- One half of a clamp that joins a drone's landing leg to a crossbar; a matching half closes it from the other side.
- Datum: where the two tube axes cross. Both lie in the plane between the halves.
- Leg: 22 mm tube, running through. Crossbar: 18 mm tube, starting 17 mm from the datum, at 75.5 degrees to the leg.
- The crossbar has a cross hole for an M3 screw 42 mm from the datum, square to the plane.
- The bar pulls with up to 170 N when the legs spread in a firm landing.
- The clamp must not slide down the leg. Both tubes are already in place when it is fitted.
- Pesticide, mud, sun.
- 1,200 of this half a year.

Since both tubes are already in place, the joint has to close round them from two sides. Each half is a pair of half-round troughs with 3 mm walls: 44 mm along the leg and out to 50 mm along the bar. I mould it in PA6-GF30, parted at the joint face, with a degree or two of draft so it leaves the tool without slides.

The face is cut back 0.8 mm from the middle plane. Two halves then stand 1.6 mm apart, and the screws squeeze the tubes before the faces can meet. Two M3 screws sit in ears on either side of the bar, close to the leg, at (25, 16) and (18, −17) mm, and make the grip there.

The third M3 passes through the bar at 42 mm, so the 170 N pull is held by a screw in shear as well as by friction. A web between the two troughs keeps the leg's seat whole.

CAD program (build123d, mm):

```python
"""Left tee half."""

import functools
import math
from build123d import *

ARM_ANGLE = 41  # seen from above, between the crossbar and the way the leg leans
CLEAR = {3: 3.4, 4: 4.5, 5: 5.5, 6: 6.6}  # clearance holes, ISO 273 medium
LEG_D = 22
LEG_LEAN = 19.4
BAR_D = 18
TEE_WALL, TEE_H, TEE_L, TEE_EARS, TEE_BOLT, TEE_EAR_T, TEE_GAP = 3, 44, 50, [(25, 16), (18, -17)], 42, 10.5, 1.6
UP = (Align.CENTER, Align.CENTER, Align.MIN)
CUT = Mode.SUBTRACT


def sin(degrees):
    return math.sin(math.radians(degrees))


def cos(degrees):
    return math.cos(math.radians(degrees))


def outline(points, plane=Plane.XY):
    """A polygon on a plane; a third number rounds that corner."""
    area = sum(p[0] * q[1] - p[1] * q[0] for p, q in zip(points, [*points[1:], points[0]]))
    with BuildSketch(plane) as sketch:
        Polygon(*[p[:2] for p in (points if area > 0 else points[::-1])], align=None)
        for radius in sorted({p[2] for p in points if len(p) > 2}):
            fillet([sketch.vertices().sort_by_distance((*p[:2], 0))[0] for p in points if len(p) > 2 and p[2] == radius], radius)
    return sketch.sketch


TEE_ANGLE = math.degrees(math.acos(sin(LEG_LEAN) * cos(ARM_ANGLE)))  # between a leg and its crossbar


def half_round(d, start, end, draft):
    """The upper half of a cylinder along x, whose ends lean in by a draft."""
    with BuildPart() as half:
        with BuildSketch():
            with Locations(((start + end) / 2, 0)):
                Rectangle(end - start, 2 * d)
        extrude(amount=d, taper=draft)
        Cylinder(d / 2, 4 * TEE_L, rotation=(0, 90, 0), mode=Mode.INTERSECT)
    return half.part


@functools.cache
def make_tee_half_a():
    """x runs along the crossbar. The halves stand a little apart, so that the screws draw them onto both tubes."""
    leg = Rot(0, 0, TEE_ANGLE)
    with BuildPart() as bed:  # for the crossbar
        add(half_round(BAR_D, 0, TEE_L + 5, 1))
        with BuildSketch():
            Rectangle(2 * TEE_H, LEG_D + 4.4, rotation=TEE_ANGLE)
        extrude(amount=BAR_D, taper=-1, mode=CUT)
    with BuildPart() as tee:
        add(leg * half_round(LEG_D + 2 * TEE_WALL, -TEE_H / 2, TEE_H / 2, 1))
        add(half_round(BAR_D + 2 * TEE_WALL, 0, TEE_L, 1))
        for x, y in TEE_EARS:
            with BuildSketch():
                with Locations((x, y)):
                    Circle(4.2)
                add(outline([(x + 4.2, y), (x + 4.2, y / 2), (x - 12, y / 2), (x - 10, y + math.copysign(4.2, y)), (x, y + math.copysign(4.2, y))]))
            extrude(amount=TEE_EAR_T / 2, taper=2)
        with Locations((TEE_BOLT, 0)):
            Cone(4.2, 3.8, BAR_D / 2 + TEE_WALL + 0.5, align=UP)
        add(leg * half_round(LEG_D, -TEE_H, TEE_H, 1), mode=CUT)
        add(bed.part, mode=CUT)
        split(bisect_by=Plane.XY.offset(TEE_GAP / 2))
        with Locations(*TEE_EARS, (TEE_BOLT, 0)):
            Cylinder(CLEAR[3] / 2, 40, mode=CUT)
    return tee.part


@functools.cache
def make_tee_half_b():
    return mirror(make_tee_half_a(), Plane.XY)


result = make_tee_half_b()
```
